- Presses a guide rail sideways against its shoulder, before and after the rail is screwed down.
- Datum: top of the rail's seat (z = 0) and the side of the rail (y = 0).
- The rail's side is upright from z = 0.5 to 15. The seat's edge below it is nominally flush, from z = -15 to 0, but either may stand slightly proud.
- An M6 thread in the seat's edge, at z = -6, is 14 mm deep.
- The supporting tube's rough top lies at z = -15.
- A guide block passes overhead with its underside at z = 9.5.
- Wanted: at least 2.5 kN on the rail from each M6 screw.
- 960 a year.

If the clamp were flat, a seat edge standing proud would take the screw's force and leave the rail loose. So the contact face is relieved by 1 mm over a 13.5 mm band under the screw. The clamp then touches only at a heel on the seat and a nose on the rail.

It is sawn 40 mm long from 20 x 8 mm S235 flat, and the relief is milled. It spans z = -13 to 7, which leaves 2 mm over the rough tube and 2.5 mm under the passing block.

The heel's middle is 6.25 mm below the screw and the nose's 10.5 mm above. An M6 preload of 9.6 kN therefore puts 9.6 × 6.25 / 16.75 = 3.58 kN on the rail where seat and rail are flush. Beside the screw hole, the 7 mm section sees 3,580 × 10.5 / (33.4 × 7² / 6) = 138 MPa.

Where the seat stands proud, the clamp tilts and bears on the upper edges of heel and nose, 5.5 mm below the screw and 13 mm above it. The rail then gets 9.6 × 5.5 / 18.5 = 2.85 kN, with 136 MPa beside the hole. This case sets how far down the relief reaches: a 12 mm band would end 4 mm below the screw and give only 9.6 × 4 / 17 = 2.26 kN, 0.24 kN short of the 2.5 kN wanted.

CAD program (build123d, mm):

```python
"""Rail clamp. Relieved under the screw, so that its heel stands on the seat and its nose always presses the rail.

The screw's axis is x = y = 0, 6 below the top of the rail's seat. Here y points up and z toward the rail, whose side lies at z = 8."""

from build123d import *

LOW = (Align.CENTER, Align.CENTER, Align.MIN)
HIGH = (Align.CENTER, Align.CENTER, Align.MAX)
CLEAR = {4: 4.5, 6: 6.6, 8: 9, 10: 11, 12: 13.5, 16: 17.5}  # ISO 273 clearance holes
CLAMP_W = 40
CLAMP_H = 20
CLAMP_T = 8
CLAMP_Z = 9
CLAMP_LIFT = 2  # over the beam's top, which stays as welded
CLAMP_MIDDLE = CLAMP_LIFT + CLAMP_H / 2 - CLAMP_Z
CLAMP_RELIEF, CLAMP_RELIEF_DEPTH, CLAMP_RELIEF_AT = 13.5, 1, 1.25  # down to 5.5 below the screw, for the nose's force where the seat stands proud

with BuildPart() as clamp:
    with Locations((0, CLAMP_MIDDLE)):
        Box(CLAMP_W, CLAMP_H, CLAMP_T, align=LOW)
    with Locations((0, CLAMP_RELIEF_AT, CLAMP_T)):
        Box(CLAMP_W, CLAMP_RELIEF, CLAMP_RELIEF_DEPTH, align=HIGH, mode=Mode.SUBTRACT)
    Hole(CLEAR[6] / 2)

result = clamp.part
```
